The long member between shoulder and elbow of a robot's arm is wanted, 60 a year, light and easy to replace in the field after a knock. The shoulders of its two end fittings are 451 mm apart; each fitting enters by 50 mm with a spigot of 45.8 mm diameter, has an M3 thread 44 mm from its shoulder that sets the angle, in line with the other fitting's, and comes with a clamp ring 22 mm wide, bored to suit. It carries up to 229 N m of bending and 107 N m of twist, the peaks of the shoulder's and waist's drives, and inside it must pass cables and a 44 mm wide carrier for a circuit board.

A round tube takes bending in any direction and twist as well. Drawn 6061 tube of 50 x 2 mm has a 46 mm bore that slides over the spigots and clears the carrier by 1 mm all round. It is sawn to 451 mm.

A whole tube end would hardly close on its spigot. So each end gets two opposite slits, 1.5 mm wide and 36 mm deep, and the clamp ring draws the halves together. I estimate 200 N m of grip against the 107, to be tested. Nothing is welded, so the metal keeps its temper and a bent tube is swapped with hex keys.

One 3.4 mm hole at each end, 44 mm in and so beyond the slits, takes the screw that sets the angle. There 229 N m on a modulus of about 3,250 mm³ gives 70 MPa, far below yield.

The part in build123d (millimetres):

```python
"""Upper arm tube."""

from build123d import *

CLEAR = {3: 3.4, 4: 4.5, 5: 5.5, 6: 6.6, 8: 9}
EDGE = 0.5  # lead-in on turned edges
UPPER_L = 575
TUBE_D, TUBE_WALL, SLIT_W, SLIT_L, TUBE_PIN = 50, 2, 1.5, 36, 44
SPIGOT_D = TUBE_D - 2 * TUBE_WALL
PLUG_L = 62


def profile(*points, edge=EDGE):
    """Half section for a revolve about z, from (diameter, z) corners. Outer corners get a chamfer of edge, or of a third number."""
    at = [Vector(p[0] / 2, 0, p[1]) for p in points]
    sense = sum(a.cross(b).Y for a, b in zip(at, at[1:] + at[:1]))
    out = []
    for k, here in enumerate(at):
        before, after = at[k - 1] - here, at[(k + 1) % len(at)] - here
        square = abs(before.normalized().dot(after.normalized())) < 0.01
        size = points[k][2] if len(points[k]) > 2 else edge * (square and min(before.length, after.length) >= 2.5 * edge)
        if size and here.X and after.cross(before).Y * sense > 0:
            out += [here + before.normalized() * size, here + after.normalized() * size]
        else:
            out.append(here)
    return Face(Wire.make_polygon(out))


def ring_profile(bore, outside, low, high, edge=EDGE):
    return profile((bore, low), (outside, low), (outside, high), (bore, high), edge=edge)


def facing(point, way):
    return Location(Plane(point, z_dir=way))


def cut_holes(places, *points):
    tool = Solid.revolve(profile((0, 0), *points, edge=0), 360, Axis.Z)
    with Locations(*places):
        add(tool, mode=Mode.SUBTRACT)


def drill(places, d, depth, point=False):
    cut_holes(places, (d, 0), (d, -depth), (0, -depth - 0.3 * d * point))


UPPER_TUBE_L = UPPER_L - 2 * PLUG_L
length = UPPER_TUBE_L

with BuildPart() as tube:
    revolve(ring_profile(SPIGOT_D, TUBE_D, 0, length, 0), Axis.Z)
    with BuildSketch(Plane.XZ):
        with Locations((0, 0), (0, length)):
            SlotOverall(2 * SLIT_L, SLIT_W, rotation=90)
    extrude(amount=TUBE_D, both=True, mode=Mode.SUBTRACT)
    drill([facing((0, -TUBE_D / 2, z), (0, -1, 0)) for z in (TUBE_PIN, length - TUBE_PIN)], CLEAR[3], 5)

result = tube.part
```
